- Turns a speed control by hand over 270 degrees and shows its position against a surrounding scale.
- Datum: the dial's underside, 1.6 mm above its seat on the housing.
- Control shaft: 6 mm, ending 10 mm above the datum. From 3.4 mm above the datum it has a flat 1.5 mm from its axis, on the side to which the dial must point.
- The control's threaded neck, 7 mm across, reaches 2.4 mm above the datum; its nut is 10 mm across flats and ends 0.4 mm above it.
- Scale marks begin at 19 mm radius.
- Torque: 10 to 15 Nmm.
- It must pull off for service, yet not work loose.
- Ethanol wiping. 3,000 wanted yearly.

With only 15 Nmm to turn, size follows the fingers and the scale: 32 mm across and 12 high, ending 3 mm short of the marks.

PA6 suits a hub that must spring, and it stands ethanol. The dial is injection-moulded as a cup with 2 mm walls and top, 3 degrees of draft and a 1.2 mm radius on the upper edge.

The hub is 9.4 mm across and begins 4 mm above the underside, clear of the control's neck. Its bore is 5.91, slightly under the shaft, with a matching flat that carries the torque. A 1.6 mm slit lets the hub open, and a bought steel ring round it closes it on the shaft. The dial can thus be pulled off and refitted.

A groove 1 mm wide and 0.4 deep runs from near the centre over the edge as the pointer.

The model, in build123d:

```python
"""Dial."""

from math import radians, tan
from build123d import *

UP = (0, 0, 1)
DOWN = (0, 0, -1)
CUT = Mode.SUBTRACT
DIAL_D = 32
DIAL_H = 12


def post(at, along, d, length, draft=0, mode=Mode.ADD):
    """A round feature that narrows by its draft."""
    plane, end = Plane(origin=at, z_dir=along), d / 2 - length * tan(radians(draft))
    add(Solid.make_cone(d / 2, end, length, plane) if draft else Solid.make_cylinder(d / 2, length, plane), mode=mode)


def pad(at, size, height, draft=0, r=0, mode=Mode.ADD):
    """A rectangular feature that stands on the location at, or hangs under it if its height is negative."""
    with BuildSketch(Plane(at)) as outline:
        RectangleRounded(*size, r) if r else Rectangle(*size)
    extrude(outline.sketch, height, taper=draft, mode=mode)


def flatted(d, z, length, mode=Mode.ADD):
    """A round section with a flat on its +X side, as on a control's shaft; here it cuts the bore."""
    with BuildSketch(Plane.XY.offset(z)) as section:
        Circle(d / 2)
        with Locations((d - 1.5, 0)):
            Rectangle(d, d, mode=CUT)
    extrude(section.sketch, length, mode=mode)


def dial_body(pointer):
    with BuildPart() as body:
        post((0, 0, 0), UP, DIAL_D, DIAL_H, 3)
        fillet(body.edges().group_by(Axis.Z)[-1], 1.2)
        if pointer:
            pad(Pos(DIAL_D / 4 + 1, 0, DIAL_H), (DIAL_D / 2, 1), -0.4, mode=CUT)
    return body.part


pointer = True

with BuildPart() as dial:
    add(dial_body(pointer))
    post((0, 0, 0), UP, DIAL_D - 4, DIAL_H - 2, 3, CUT)
    post((0, 0, DIAL_H - 1.5), DOWN, 9.4, 6.5, 1)
    flatted(5.91, 0, DIAL_H - 2, CUT)
    pad(Location(), (1.6, 12), DIAL_H - 2.5, 1, mode=CUT)  # a steel ring closes the slit hub on the shaft

result = dial.part
```
